- Datum: the output face of a robot's roll reducer, with the forearm bolted against it.
- The forearm has a Ø46 hole through its 11 mm wall, with a Ø49 recess, 3 mm deep, on the reducer's side.
- The reducer's output face is flat outside Ø40 and can shut the part in.
- Inside, the reducer's Ø35 input shaft stands 1 mm past that face and spins at up to 3,500 rpm. It must not touch.
- The part holds the front end of a steel guard tube, Ø22.2, on the axis. The tube's sawn end lies 10.5 mm beyond the datum and floats by about 0.5 mm.
- A Ø12 bundle of motor leads leaves the tube here and must not meet the sawn edge; the tube's bore is 19.2 mm.
- The part turns with the forearm, ±180° at 420°/s, while the tube may stand still.
- Yearly need: 800.

A steel tube turns slowly in this part without grease, and leads rub on it, so it is acetal. It is round throughout and is turned from bar.

A collar of Ø48.9 × 2.9 mm lies in the forearm's recess, and the reducer's face shuts it in, so no screws are needed. The collar is 0.1 mm thinner than the recess, which lets the forearm seat on the reducer and not on plastic.

Toward the reducer, a recess of Ø38 and 2 mm clears the spinning shaft by 1.5 mm round it and 1 mm ahead.

The tube's socket is Ø22.5 with a chamfered mouth, and its floor is 11 mm from the collar's face. Beyond it a 2.5 mm lip with a Ø18 bore covers the sawn edge. The lip flares by 1.5 mm where the leads leave. The whole part is 13.5 mm long.

The part in FreeCAD (millimetres):

```python
"""Tube guide. The cable tube's front socket; its collar is shut in between the forearm and the roll reducer's output."""

import FreeCAD as App
import Part
from FreeCAD import Vector

LEAD_IN = 0.5  # chamfer on seats
TUBE_SOCKET = 22.5
LIP_D, LIP_L = 18, 2.5  # bore and length of the lip that covers the tube's sawn end
GUIDE_L, GUIDE_COLLAR, GUIDE_RECESS = 13.5, (49, 3), (38, 2)  # whole length; the forearm's recess for the collar, and the guide's own for the spinning shaft: across, deep
ROOT_HOLE = 46


def turned(profile):
    """Revolves corners (r, z) about the Z axis."""
    points = [Vector(r, 0, z) for r, z in profile]
    face = Part.Face(Part.makePolygon(points + points[:1]))
    return face.revolve(Vector(0, 0, 0), Vector(0, 0, 1), 360)


def tube_end(mouth, floor, end):
    """The inside of a socket for the cable tube: the side of the tube, and the side of the leads."""
    r, lip = TUBE_SOCKET / 2, LIP_D / 2
    return [(r + 1, mouth), (r, mouth + 1), (r, floor), (lip, floor)], [(lip + 1.5, end), (lip, end - 1.5)]


def guide_profiles():
    (collar, thick), (recess, deep), c = GUIDE_COLLAR, GUIDE_RECESS, LEAD_IN
    collar, thick, body = collar / 2 - 0.05, thick - 0.1, ROOT_HOLE / 2 - 0.05
    outside = [(collar, 0), (collar, thick), (body, thick), (body, GUIDE_L - c), (body - c, GUIDE_L)]
    tube_side, lead_side = tube_end(deep, GUIDE_L - LIP_L, GUIDE_L)
    return outside, [(recess / 2, 0), (recess / 2, deep), *tube_side], lead_side


outside, tube_side, lead_side = guide_profiles()
guide = turned(outside + lead_side + tube_side[::-1])

result = guide
Part.show(result)
```
